We have a bar built of 180 upright steel strips, each 0.5 mm thick, side by side: 90 mm wide and 60 mm high. It carries magnetic flux and has to hang from one end on an arm only 10 mm thick. Design what goes between them.

Datum: centre of the bar's underside at that end. The arm meets the piece on the centre line, from 3 to 60 mm up. The underside is ground after everything is joined, and rests on a pole 70 mm long that ends where your piece ends. Whatever length you take is lost to the flux.

The bar weighs 14.5 kg, centred 178 mm from the arm's near end, and a 30 kg bearing may hang at its far end, 356 mm away; a sideways push adds 36 N m. No bolts may pass through the bar, since they would join strips across the flux. Make 400 a year.

Joined straight to the bar, a 10 mm arm would hold only 20 of the 180 strips. So a plate covers the whole end and is welded to it all round; the seam runs across the strips' ends, where it links no flux.

The weight gives (14.5 × 0.178 + 30 × 0.356) × 9.81 = 130 N m. Over 57 mm of height that is a pull of 2.3 kN in the top seam, spread over 90 mm, which is light work for the weld.

The thickness is a compromise with the magnetic path. At 5 mm the plate takes 5 of the pole's 70 mm, about 7 %, and is still thick enough to weld the arm to without burning through.

It is 90 mm wide and starts 3 mm above the underside. The lower seam fits into that step, so it need not stand below the face that is ground. The piece is a plain laser-cut rectangle of S355, dressed flush and painted with the yoke.

The part in OpenSCAD (millimetres):

```openscad
// Yoke end plate. Welded all round to the pack's end and dressed flush; the lower seam fills the step under it. Origin: centre of the yoke's underside, halfway along its 356 mm; the brief's datum is at x = 178, and the arm leaves toward +x.

$fn = 96;

POLE = 70;
POLE_X = 143;
CORE_L = 2 * POLE_X + POLE;
YOKE_L = CORE_L;
YOKE_W = 90;
YOKE_H = 60;
ARM_LIFT = 3;
END_PLATE_T = 5;
PACK_END = YOKE_L / 2 - END_PLATE_T;

translate([PACK_END, -YOKE_W / 2, ARM_LIFT])
    cube([END_PLATE_T, YOKE_W, YOKE_H - ARM_LIFT]);
```
